The reclining back of a therapy chair turns on two M8 bolts at each side, and this is the outer cheek that holds both. Take the rear bolt, which carries the stay, as datum. The front bolt, which carries the back rail, lies 84 mm ahead and 2 mm higher. The cheek stands on the top of a 40 mm wide cross tube with 3 mm corner radii, whose face lies 25 mm below the datum and is centred under it. With 450 N on the backrest, the cheek takes about 400 N at the rear bolt and 130 N upward at the front one, all in its own plane. The back cushion begins 28 mm above the front bolt. 4,000 a year are wanted.

All the loads lie in one plane, so a flat plate standing on edge is enough: 3 mm S235, cut by laser.

Its foot is 41 mm long, and 34 mm of it lies on the flat top of the cross tube. The 400 N at the rear bolt acts 25 mm above the weld, which gives 400 × 25 / (34² × 3 / 6) = 17 MPa in the plate. The front bolt's 130 N, 84 mm ahead, adds 19 MPa at most. Thickness is therefore not set by strength.

From the foot a nose reaches forward to the front bolt. It leaves at least 16 mm of plate above, below and ahead of that bolt's centre, and its top stays at least 10 mm under the cushion. The free corners are rounded to 12 mm because hands come near when the back is set.

Both holes are 8.5 mm, so an M8 bolt still passes after powder coating. They are cut with the outline, which fixes their 84 mm spacing without a drilling jig.

CAD program (FreeCAD, mm):

```python
"""Back lug."""

import FreeCAD as App
import Part
from FreeCAD import Vector
from math import cos, radians, sin


def along(point, lean, up, rear=0):
    """The side-view point that lies up along, and behind, a leaning line through point."""
    a = radians(lean)
    return point[0] - up * sin(a) + rear * cos(a), point[1] + up * cos(a) + rear * sin(a)


THIN = 3
CLEAR_M8 = 8.5
FRAME_TOP = 505
BEAM_W = 40
FOLD = (714, 366)
STUB_LEAN = 40
STUB_UP = (FRAME_TOP - BEAM_W - FOLD[1]) / cos(radians(STUB_LEAN))
CROSS_Y = along(FOLD, STUB_LEAN, STUB_UP)[0]
BACK_PIVOT = (547, 532)
STAY_PIVOT = (CROSS_Y, 530)
BACK_PIVOT_AT = (BACK_PIVOT[0] - STAY_PIVOT[0], BACK_PIVOT[1] - STAY_PIVOT[1])
LUG_FOOT = FRAME_TOP - STAY_PIVOT[1]
LUG_NOSE = [(-30, 20), (BACK_PIVOT_AT[0] - 16, 18), (BACK_PIVOT_AT[0] - 16, -14), (-24, LUG_FOOT)]

points = [Vector(x, y, 0) for x, y in LUG_NOSE + [(17, LUG_FOOT), (17, 20)]]
lug = Part.Face(Part.makePolygon(points + points[:1])).extrude(Vector(0, 0, THIN))

corners = [
    e for e in lug.Edges
    if abs(e.CenterOfMass.z - THIN / 2) < 0.01
    and e.CenterOfMass.y > LUG_FOOT + 1
    and abs(e.CenterOfMass.x + 30) > 1
]
lug = lug.makeFillet(12, corners)

for x, y in [(0, 0), BACK_PIVOT_AT]:
    lug = lug.cut(Part.makeCylinder(CLEAR_M8 / 2, THIN + 2, Vector(x, y, -1)))

result = lug
Part.show(result)
```
